In a weeding robot's laser head, one part must hold laser, scanner and camera so that their calibration survives field bumps. Positions are x, y from the scanner's centre.

- Above: four upright 16 mm rods, tapped M6, at x = -16 and 56, y = ±35.
- Below: a scanner block 90 mm square, with M5 threads at (±36, ±36) and, for two 4 mm dowels, a reamed hole at (-36, 0) and a slot along x at (36, 0). One of its motors, 22 mm in diameter, rises through at (0, -21).
- Below: a laser of 0.62 kg, 40 mm wide and reaching from x = -148 to -48, with M4 threads at x = -135 and -70, y = -33 and -9.
- Below: a camera 29 mm square, with M3 threads at x = 86, y = -36 and -16.
- The block, laser and camera need flat, unobstructed seats. Bumps reach 3 g.
- No stray reflections; 10 a year.

Calibration depends on stiffness, so all three units hang from one flat plate. In 8 mm aluminium, 110 mm wide, the laser's overhang of 82 mm past the nearest rods sags by about 0.01 mm at 3 g.

It is 258 mm long, from -150 to 108, just enough for the laser at one end and the camera at the other.

Two of the rods stand right above the scanner block, so their M6 screws are countersunk into the underside and leave the seat flat. The dowel holes are reamed 0.02 mm under size, and the dowels are pressed in. They place the block, while the 5.5 mm screw holes only clamp it. A 24 mm hole clears the scanner's motor.

The outline is laser-cut from 6061-T6, and the holes are then drilled, reamed and countersunk. Black anodising keeps reflections down. The dowel holes are plugged for it, as its layer would narrow them by a further 0.01 to 0.02 mm.

The part in build123d (millimetres):

```python
"""Optical plate."""

import math
from build123d import *

PITCH = {3: 0.5, 4: 0.7, 5: 0.8, 6: 1, 8: 1.25}  # ISO 261, coarse
CLEAR = {3: 3.4, 4: 4.5, 5: 5.5, 6: 6.6, 8: 9}  # ISO 273, medium
BORE_GRIP = 0.02
DRILL_POINT = 118
X, Y, Z = Vector(1, 0, 0), Vector(0, 1, 0), Vector(0, 0, 1)
LASER_AT = Vector(0, 261, 575)  # the plate's place in the robot; only its x is used here, to place the rods
GUIDE_X = 20
UPRIGHT_X = 36
UPRIGHT_Y = 35
OPTIC_PLATE_X, OPTIC_PLATE_W, OPTIC_PLATE_T = (-150, 108), 110, 8
MIRROR_Y = -21  # of the scanner's upright motor and the laser's middle
GALVO_D = 22
SCAN_SCREWS = [(x, y) for x in (-36, 36) for y in (-36, 36)]
SCAN_DOWEL_X = 36
DOWEL_D = 4
LASER_SCREWS = [(x, y + MIRROR_Y) for x in (-135, -70) for y in (-12, 12)]
HEAD_CAMERA_AT, HEAD_CAMERA_SCREWS = (86, -26), 20


def at(point, way=Z, x=None):
    """A place whose z axis points along way."""
    return Location(Plane(origin=Vector(point), z_dir=Vector(way), x_dir=Vector(x) if x else X if abs(Vector(way).X) < 0.9 else Y))


def outline(*corners):
    """A polygon's face; a corner (x, y, r) is rounded."""
    with BuildSketch(mode=Mode.PRIVATE) as sketch:
        with BuildLine():
            Polyline(*[corner[:2] for corner in corners], close=True)
        make_face()
        for x, y, r in [corner for corner in corners if len(corner) > 2]:
            fillet(sketch.vertices().sort_by_distance((x, y, 0))[0], r)
    face = sketch.sketch.face()
    return face if face.normal_at().Z > 0 else -face


def turned(*profile):
    """The half section (radius, z) of a round piece, ready to revolve about z."""
    return Plane.XZ * outline(*profile)


def holes(points, along, d, depth, **how):
    """A row of a hole table. how: tap=True; blind=True (depth is that of the thread); sink=head diameter; ream=True; floor=True (it doesn't go through)."""
    return [dict(at=Vector(p), along=Vector(along), d=d, depth=depth, **how) for p in points]


def core_of(hole):
    """Diameter and depth of the drilled part of a blind tapped hole."""
    pitch = PITCH[hole["d"]]
    return round(round((hole["d"] - pitch) / 0.05) * 0.05, 2), hole["depth"] + 3 * pitch


def drill(table):
    """Cuts the holes of a table from the piece that is being built."""
    cutters = []
    for hole in table:
        r, depth = hole["d"] / 2, hole["depth"]
        mouth = [(hole["sink"] / 2, 0), (r, hole["sink"] / 2 - r)] if hole.get("sink") else [(r, 0)]
        end = [(0, depth)]
        if hole.get("blind"):
            core, deep = core_of(hole)
            end = [(core / 2, depth), (core / 2, deep), (0, deep + core / 2 / math.tan(math.radians(DRILL_POINT / 2)))]
        cutters.append(at(hole["at"], hole["along"]) * Solid.revolve(turned((0, 0), *mouth, (r, depth), *end), 360, Axis.Z))
    add(cutters, mode=Mode.SUBTRACT)


UPRIGHTS = [(a * UPRIGHT_X, b * UPRIGHT_Y) for b in (-1, 1) for a in (-1, 1)]
PLATE_UPRIGHTS = [(x + GUIDE_X - LASER_AT.X, y) for x, y in UPRIGHTS]
SCAN_DOWELS = [(side * SCAN_DOWEL_X, 0) for side in (-1, 1)]
HEAD_CAMERA_BOLTS = [(HEAD_CAMERA_AT[0], HEAD_CAMERA_AT[1] + side * HEAD_CAMERA_SCREWS / 2) for side in (-1, 1)]
OPTIC_PLATE_HOLES = (holes([(x, y, 0) for x, y in PLATE_UPRIGHTS], Z, CLEAR[6], OPTIC_PLATE_T, sink=13.5) + holes([(x, y, 0) for x, y in SCAN_SCREWS], Z, CLEAR[5], OPTIC_PLATE_T)
                     + holes([(x, y, 0) for x, y in LASER_SCREWS], Z, CLEAR[4], OPTIC_PLATE_T) + holes([(x, y, 0) for x, y in HEAD_CAMERA_BOLTS], Z, CLEAR[3], OPTIC_PLATE_T)
                     + holes([(x, y, 0) for x, y in SCAN_DOWELS], Z, DOWEL_D - BORE_GRIP, OPTIC_PLATE_T, ream=True))

with BuildPart() as plate:
    with BuildSketch():
        with Locations((sum(OPTIC_PLATE_X) / 2, 0)):
            RectangleRounded(OPTIC_PLATE_X[1] - OPTIC_PLATE_X[0], OPTIC_PLATE_W, 8)
        with Locations((0, MIRROR_Y)):
            Circle(GALVO_D / 2 + 1, mode=Mode.SUBTRACT)
    extrude(amount=OPTIC_PLATE_T)
    drill(OPTIC_PLATE_HOLES)

result = plate.part
```
